- Job: holds the thrust bearings of a ball screw actuator and passes the thrust to two straps on which the actuator hangs.
- Datum: the joint with the actuator's tube at x = 0; x runs to the rear along the screw.
- Tube: 78 mm square, with a 66 mm bore to centre on.
- Bearings: two, 20 x 47 x 15, from x = 40 to 70, held by a cover from the rear.
- Ball nut at the end of its return: 62 mm flange with screw heads to x = 6, 40 mm body to x = 30. It needs a soft stop.
- Straps: flat on both sides, 78 mm apart and 66 high, ending at x = 71.
- Belt case: flat face at x = 74, with a 72 mm opening for the cover.
- Thrust: up to 11 kN, mostly rearward, so 5.5 kN per strap.
- Greased inside, spatter outside.
- 150 a year.

Screw, tube and straps must share one axis, so one block of 6061-T6 holds all their seats. It is 78 mm square, flush with the tube, and 74 long.

From the front a 63 mm bore takes the nut's flange and a 44 mm bore its body, down to a floor where a rubber buffer sits. From the rear a 47 mm seat, 34 deep, takes both bearings and the nose of their cover. Rearward thrust lands on that cover, so four M6 threads hold it at 11 / 4 = 2.8 kN each.

Each strap gets six M8 threads and two 6 mm dowel holes. The threads stand 20 mm above and below the axis, where they pass beside the bearing seat. Through holes in the corners let four long screws tie belt case, block and tube together. A 3 mm spigot centres the tube. The finish is black anodised.

The part in CadQuery (millimetres):

```python
"""Bearing block. x runs to the rear along the screw; the joint with the tube lies at x = 126 here, so each x is the brief's plus 126."""

import cadquery as cq

RUN = 0.05
BODY, BODY_R, BODY_BORE, BODY_SCREW, PILOT = 78, 8, 66, 30, 3
BLOCK_FRONT = 126
CASE_FRONT = 200
STRAP_SCREWS = [(x, z) for x in (141, 164.5, 188) for z in (-20, 20)]
STRAP_DOWELS = (141, 176)
BEARING_X, BEARING, NUT_ROOM = 166, (20, 47, 15), 63
COVER_CIRCLE = 29.5
BUFFER_FLOOR = 160
PITCH = {6: 1, 8: 1.25}
CORE = {6: 5, 8: 6.8}
CLEAR = {6: 6.6}


block = (
    cq.Workplane("YZ", origin=(BLOCK_FRONT, 0, 0))
    .rect(BODY, BODY)
    .extrude(CASE_FRONT - BLOCK_FRONT)
    .edges("|X")
    .fillet(BODY_R)
)

# Front: pilot, nut room and buffer bore
block = (
    block.faces("<X").workplane()
    .circle((BODY_BORE - RUN) / 2)
    .extrude(PILOT)
    .faces("<X").workplane()
    .hole(NUT_ROOM, 11)
    .faces("<X").workplane()
    .hole(44, BUFFER_FLOOR - BLOCK_FRONT + PILOT)
)

# Rear: screw passage and bearing seat with its lead
block = (
    block.faces(">X").workplane()
    .hole(34)
    .faces(">X").workplane()
    .hole(BEARING[1], CASE_FRONT - BEARING_X)
    .faces(">X")
    .edges(cq.selectors.RadiusNthSelector(-1))
    .chamfer(1)
)

# Rear: body screws and cover threads
block = (
    block.faces(">X").workplane()
    .rect(2 * BODY_SCREW, 2 * BODY_SCREW, forConstruction=True)
    .vertices()
    .hole(CLEAR[6])
    .faces(">X").workplane()
    .polarArray(COVER_CIRCLE, 0, 360, 4)
    .hole(6, 14)
    .faces(">X").workplane()
    .polarArray(COVER_CIRCLE, 0, 360, 4)
    .hole(CORE[6], 14 + 3 * PITCH[6])
)

# Sides: strap threads, drilled three pitches deeper, and dowel holes
for side in (-1, 1):
    face = cq.Workplane("XZ", origin=(0, side * BODY / 2, 0))
    threads = face.pushPoints(STRAP_SCREWS).circle(8 / 2).extrude(side * 16.5)
    cores = face.pushPoints(STRAP_SCREWS).circle(CORE[8] / 2).extrude(side * (16.5 + 3 * PITCH[8]))
    dowels = face.pushPoints([(x, 0) for x in STRAP_DOWELS]).circle(6 / 2).extrude(side * 8.5)
    block = block.cut(threads).cut(cores).cut(dowels)

result = block
```
